Job: the small half of a two-part gear in a servo. It carries a brass wheel and drives the next stage 3 to 1. 200,000 a year.

Heights are from the brass wheel's underside. That wheel is 1.2 mm thick with a 2.60 mm bore, and must not slip. The whole gear turns freely on a ground steel shaft of 1.77 mm, at up to about 630 rpm, greased.

The driven wheel has 30 teeth of module 0.35, 20 degrees, shift -0.15. It lies from 1.4 to 3.1 mm, on centres of 7.0 mm, and the upper tips of its teeth are bevelled by 0.15 mm. Another gear's flat underside is at 3.9 mm and turns at a different speed. The whole gear stands on a fixed boss at -0.05 mm.

With the steering jammed, the gear carries 55 mN m.

Three to one on 30 teeth gives 10. At stall the tooth force is 55 mN m / 1.75 mm = 31 N, and 31 / (1.55 x 0.35 x 0.25) is about 230 MPa at the root, on teeth that work three times as often as the driven wheel's. I use 42CrMo4, hardened.

At this volume, metal injection moulding gives teeth, stub and bore in one shot; the fits are ground afterwards. The shape steps one way only: the stub is 2.63 mm and the tooth roots 2.73 mm, so it draws from a plain die.

The stub is 1.2 mm long, as the wheel is thick, and 0.03 mm tight in it. The teeth stand on it as a shoulder, 2.6 mm high, and end at 3.8 mm, 0.1 mm under the next gear. A shift of +0.15 strengthens the roots and keeps the centres at 7.0 mm. The bore is 1.80 mm, for 0.03 mm of play, and leaves 0.41 mm of wall in the stub. The wheel's press, up to about 430 MPa on that wall, closes the bore there by up to 0.014 mm, half the play. So the bore is ground to 1.80 mm last, with the wheel on.

The part in build123d (millimetres):

```python
"""Second pinion."""

from math import acos, cos, pi, radians, sin, tan
from typing import NamedTuple
from build123d import *

WHEEL_PRESS = 0.03  # the brass wheels, which carry the stall torque on their stubs
END_PLAY = 0.05  # between two gears of a stack


class Gear(NamedTuple):
    """Involute teeth, and the heights of their two faces above the servo's foot; the brass wheel's underside is at 20.9."""

    module: float
    teeth: int
    shift: float
    low: float
    high: float
    thinning: float = 0.06  # of a module, for backlash
    pressure_angle: float = 20

    @property
    def tip_d(self):
        return self.module * (self.teeth + 2 + 2 * self.shift)

    @property
    def root_d(self):
        return self.module * (self.teeth - 2.5 + 2 * self.shift)

    @property
    def width(self):
        return self.high - self.low

    @property
    def backlash(self):
        return self.thinning * self.module


CLOSE = 0.03
SECOND_WHEEL = Gear(0.25, 45, -0.2, 20.9, 22.1)
THIRD_WHEEL = Gear(0.35, 30, -0.15, 22.3, 24.0, CLOSE)
OUTPUT_WHEEL = Gear(0.4, 26, -0.15, 24.8, 27.8, CLOSE)
SECOND_PINION = Gear(THIRD_WHEEL.module, 10, 0.15, SECOND_WHEEL.high, OUTPUT_WHEEL.low - 2 * END_PLAY, CLOSE)
LARGE_SEAT = 2.6
LARGE_STUB = LARGE_SEAT + WHEEL_PRESS
EDGE = 0.1
PINION_SINK = 0.25
SECOND_BORE = 1.8
UP = (Align.CENTER, Align.CENTER, Align.MIN)


def level(z):
    return Plane.XY.offset(z)


def toothed(gear):
    """The outline of a gear, with a tooth on +x. Flanks run radially under the base circle."""
    alpha = radians(gear.pressure_angle)
    pitch_r = gear.module * gear.teeth / 2
    base_r, root_r, tip_r = pitch_r * cos(alpha), gear.root_d / 2, gear.tip_d / 2
    thickness = gear.module * (pi / 2 + 2 * gear.shift * tan(alpha)) - gear.backlash
    start_r = max(base_r, root_r)

    def flank(r, side, turn):
        roll = acos(min(base_r / r, 1))
        angle = turn + side * (thickness / (2 * pitch_r) + tan(alpha) - alpha - tan(roll) + roll)
        return r * cos(angle), r * sin(angle)

    step = 2 * pi / gear.teeth
    with BuildSketch(mode=Mode.PRIVATE) as outline:
        with BuildLine():
            for turn in (k * step for k in range(gear.teeth)):
                for side in (-1, 1):
                    ThreePointArc(*[flank(r, side, turn) for r in (start_r, (start_r + tip_r) / 2, tip_r)])
                    if start_r > root_r:
                        Line(flank(root_r, side, turn), flank(start_r, side, turn))
                RadiusArc(flank(tip_r, -1, turn), flank(tip_r, 1, turn), -tip_r)
                RadiusArc(flank(root_r, 1, turn), flank(root_r, -1, turn + step), -root_r)
        make_face()
    return outline.sketch


def bevel_ring(gear, top, width, drop):
    """What the lathe takes off the upper ends of the teeth."""
    tip_r = gear.tip_d / 2
    with BuildPart(mode=Mode.PRIVATE) as ring:
        with BuildSketch(Plane.XZ):
            Polygon((tip_r - width, top), (tip_r + width, top - 2 * drop), (tip_r + width, top), align=None)
        revolve(axis=Axis.Z)
    return ring.part


gear = SECOND_PINION
its_wheel = SECOND_WHEEL
stub_d = LARGE_STUB
bore = SECOND_BORE
sink = PINION_SINK
bevel = None

top = its_wheel.width + gear.width
with BuildPart(mode=Mode.PRIVATE) as part:
    Cylinder(stub_d / 2, its_wheel.width, align=UP)
    chamfer(part.edges().sort_by(Axis.Z)[0], EDGE)
    with BuildSketch(level(its_wheel.width)) as teeth:
        add(toothed(gear))
    extrude(teeth.sketch, gear.width)
    with Locations(level(top)):
        CounterSinkHole(bore / 2, bore / 2 + sink, counter_sink_angle=90)
    if bevel:
        add(bevel_ring(gear, top, *bevel), mode=Mode.SUBTRACT)

result = part.part
```
